- Carries seven slide motors and joins the ends of three slide beds in a plate reader's optics. 400 a year.
- Datum (y rearward, z up): the beams' crossing, 86 mm above the deck.
- Motors outside: 20 mm square, 15 mm pilot, M2 on a 16 mm square. Axes (60, -11), (84, -11), (108, -11), (-11, 36), (-11, 60), (-11, 84); one turned 45° at (-15.4, -0.1).
- Slides stop against the inner face. Each has a 6 mm magnet, 3 mm proud, 16 mm beyond its screw, sensed by a board 5 mm outside.
- Bed ends: centres (84, -32), (-32, 60), and at 45° (-30.3, -15). Dowels 3 mm at ±28, M3 at ±12; on the last ±8.5 and ±3.
- Board: M3 at (6, 6), y 28 and 150 by z 26 and 100.
- Inside, a light seal spans y -47.5 to 124, z -41.5 to 105.
- Deck screws: M3, y -25 and 140.
- Cables pass at (40, -64).

Seven screws must line up with seven rails. One flat plate holds both the motors and the bed ends, so their spacing comes from a single set-up on the mill. The 3 mm dowels enter holes reamed to 3.02 mm.

The plate is 208 x 192 mm. It stands on the deck, and its front and top edges lie 0.5 and 1 mm beyond the light seal. To the rear it runs on to y = 160, behind the last board screws.

The slides stop against the inner face, so nothing may stand out there. The motors' M2 screws are countersunk. Each proud magnet enters a pocket 7 mm wide and 4 mm deep; without it the slide would stop 3 mm early. The 2 mm of aluminium left behind the pocket lets the field through to the sensor.

At 6 mm thick, the bottom edge takes the M3 deck threads with 1.5 mm of metal on either side.

The outline and a 20 mm hole for a cable grommet are laser cut in 6061.

CAD program (CadQuery, mm):

```python
"""Motor plate."""

import cadquery as cq

PITCH = {2: 0.4, 3: 0.5, 4: 0.7, 5: 0.8, 10: 1.5}
CLEAR = {2: 2.4, 3: 3.4, 4: 4.5, 5: 5.5}
PLATE_T = 6
DOWEL_FREE = 3.02
GROMMET_D = 20
NEMA_8 = (20, 28, 16, 2, 15, 4)
LEG = 86
BLOCK_Y = (-48, 124)
SELECTOR_AT = 72
BED_T = 8
LANE = 24
BEAM_V = 28
SCREW_V = 17
MAGNET_V = 33
BED_SCREWS = {3: 12, 1: 3}
BED_DOWELS = {3: 28, 1: 8.5}
SHOE_W = 16
HOME_POCKET = (7, 4)
BLADE_T = 3
GLASS_T = 1
GLASS_SEAT = 1.2
SINK = {2: 4.5, 3: 6.8, 4: 9}
MOTOR_PLATE_Y = 160
MOTOR_PLATE_TOP = 106
OPTICS_BOARD_HOLES = [(y, z) for y in (28, 150) for z in (26, 100)] + [(6, 6)]
MOTOR_PLATE_FEET = [(y, PLATE_T / 2) for y in (-25, 140)]
PLATE_GROMMET = (40, -64)


def pos(y, z):
    return cq.Location((0, y, z))


def tilt(angle):
    return cq.Location((0, 0, 0), (1, 0, 0), angle)


def grid(dx, dy, about=(0, 0)):
    return [(about[0] + i * dx / 2, about[1] + j * dy / 2) for i in (-1, 1) for j in (-1, 1)]


def each(frames, places):
    return [frame * place for frame in frames for place in places]


def on_face(frames, points):
    """The (z, y) on the plate of each (y, z) point in each frame."""
    places = [place.toTuple()[0] for place in each(frames, [pos(y, z) for y, z in points])]
    return [(z, y) for _, y, z in places]


GLASS_Z = BLADE_T - GLASS_SEAT
SELECTORS = [pos(SELECTOR_AT, -BEAM_V), tilt(-90) * pos(-SELECTOR_AT, -BEAM_V)]  # excitation, emission
DICHROIC = tilt(-45) * pos(-SHOE_W / 2 - GLASS_Z - GLASS_T, -BEAM_V)
SELECTOR_BEDS = each(SELECTORS, [pos(LANE / 2, 0)])
LANES = each(SELECTOR_BEDS, [pos(w, 0) for w in (-LANE, 0, LANE)]) + [DICHROIC]  # short-pass, long-pass and slit, twice; dichroic


def bed_end(offset):
    return [(-offset, -BED_T / 2), (offset, -BED_T / 2)]


def bed_ends(offsets):
    return on_face(SELECTOR_BEDS, bed_end(offsets[3])) + on_face([DICHROIC], bed_end(offsets[1]))


plate = (
    cq.Workplane("ZY")
    .moveTo((MOTOR_PLATE_TOP - LEG) / 2, (BLOCK_Y[0] + MOTOR_PLATE_Y) / 2)
    .rect(MOTOR_PLATE_TOP + LEG, MOTOR_PLATE_Y - BLOCK_Y[0])
    .extrude(-PLATE_T)
)

plate = (
    plate
    .pushPoints(on_face(LANES, [(0, SCREW_V)]))
    .hole(NEMA_8[4] + 0.3)
    .pushPoints(on_face(LANES, grid(NEMA_8[2], NEMA_8[2], (0, SCREW_V))))
    .cskHole(CLEAR[2], SINK[2], 90)
    .pushPoints(on_face(LANES, [(0, MAGNET_V)]))
    .hole(*HOME_POCKET)  # the home magnets come within 7.5 of their sensors
    .pushPoints(bed_ends(BED_SCREWS))
    .hole(CLEAR[3])
    .pushPoints(bed_ends(BED_DOWELS))
    .hole(DOWEL_FREE)
    .pushPoints([(z, y) for y, z in [PLATE_GROMMET]])
    .hole(GROMMET_D)
    .pushPoints([(z, y) for y, z in OPTICS_BOARD_HOLES])
    .hole(3)
)

# Blind threads, drilled three pitches deeper.
plate = (
    plate
    .copyWorkplane(cq.Workplane("YX", origin=(0, 0, -LEG)))
    .pushPoints(MOTOR_PLATE_FEET)
    .hole(3, 8)
    .pushPoints(MOTOR_PLATE_FEET)
    .hole(3 - PITCH[3], 8 + 3 * PITCH[3])
)

result = plate
```
